- First gear of a palletizing arm's swing drive; it sits on the servo motor's shaft.
- Datum: motor flange face, z along the shaft.
- Shaft: Ø22, shoulder at z = 6, end at z = 55, M8 thread in the end. Key 6 wide, 18 long, from z = 34 to 52.
- Clamped by an M8 screw with a washer Ø32.
- Mate: gear with 88 teeth, module 2, 20° pressure angle, teeth thinned by 0.12; axis 120 away, toothed from z = 34 to 52.
- Torque 9.55 N m rated, 28.7 N m peak, reversing; up to 2,950 rpm.
- Greased room, 106 square, floor at z = 70, which the screw head must clear.
- Volume: 400 a year.

With 88 teeth of module 2 at 120 mm, the pinion has 32, on a 64 mm pitch circle. Its teeth run from z = 31.5 to 55.5. That 24 mm face covers the mate's 18 with 2.5 and 3.5 to spare, so the axial position needs no shimming.

Peak torque puts 28.7 / 0.032 = 900 N on the teeth, about 70 MPa at the root. It reverses all day at nearly 3,000 rpm, so I take 16MnCr5, turned, broached, hobbed and case-hardened, with the bore ground afterwards.

Behind the teeth a Ø38 hub reaches back to the shaft's shoulder at z = 6. The keyway leaves 5 mm of metal in that hub. The key itself lies under the teeth, where the body is thickest.

The front face stands 0.5 past the shaft's end. The washer therefore bears on the pinion, and the screw pulls it against the shoulder.

The part in CadQuery (millimetres):

```python
"""J1 pinion."""

import math
import cadquery as cq


class Motor:
    """A flange-mounted AC servo: face at z = 0, shaft toward +z."""

    def __init__(self, shaft, key):
        self.shaft = shaft
        self.key = key


J1_MOTOR = Motor(shaft=(22, 55), key=(6, 18))
SHAFT_SHOULDER = 6
MODULE = 2
PINION_TEETH = 32
BACKLASH = 0.12
PINION_WIDE = 24
PINION_HUB = 38


def polar(r, angle):
    return r * math.cos(math.radians(angle)), r * math.sin(math.radians(angle))


BREAK = 0.5  # chamfer of a turned edge


def teeth(count, height):
    """What the hob leaves of a blank: 20 degree involutes, each drawn as a single arc within about 0.05 of the true curve, with a tooth on +X."""
    pitch, pressure = MODULE * count / 2, math.radians(20)
    base, root, tip = pitch * math.cos(pressure), pitch - 1.25 * MODULE, pitch + 1.1 * MODULE

    def half_tooth(r):
        roll = math.acos(min(base / r, 1))
        return math.degrees((math.pi * MODULE / 2 - BACKLASH) / (2 * pitch) + math.tan(pressure) - pressure - math.tan(roll) + roll)

    outline, step = cq.Workplane("XY"), 360 / count
    for k in range(count):
        rise, fall = ([polar(r, k * step + way * half_tooth(r)) for r in (root, pitch - 0.1 * MODULE, tip)] for way in (-1, 1))
        outline = outline.lineTo(*rise[0]) if k else outline.moveTo(*rise[0])
        outline = outline.threePointArc(rise[1], rise[2]).lineTo(*fall[2]).threePointArc(fall[1], fall[0])
    return outline.close().extrude(height)


def keyway_top(motor):
    return motor.shaft[0] / 2 + {5: 2.3, 6: 2.8, 8: 3.3}[motor.key[0]]  # DIN 6885


PINION_END = J1_MOTOR.shaft[1] + 0.5  # it stands past the shaft, so that the screw draws it against the shoulder


def pinion_profile():
    """The blank, as it sits on the motor's shaft."""
    inside, hub, tip, back = J1_MOTOR.shaft[0] / 2, PINION_HUB / 2, MODULE * (PINION_TEETH + 2) / 2, PINION_END - PINION_WIDE
    return [(inside + BREAK, SHAFT_SHOULDER), (hub - BREAK, SHAFT_SHOULDER), (hub, SHAFT_SHOULDER + BREAK), (hub, back - 1), (hub + 1, back),
            (tip - BREAK, back), (tip, back + BREAK), (tip, PINION_END - BREAK), (tip - BREAK, PINION_END),
            (inside + BREAK, PINION_END), (inside, PINION_END - BREAK), (inside, SHAFT_SHOULDER + BREAK)]


keyway = cq.Workplane("XY").box(keyway_top(J1_MOTOR), J1_MOTOR.key[0], PINION_END, centered=(False, True, False))

result = (
    cq.Workplane("XZ")
    .polyline(pinion_profile())
    .close()
    .revolve(360, (0, 0, 0), (0, 1, 0))
    .intersect(teeth(PINION_TEETH, PINION_END + 1))
    .cut(keyway)
)
```
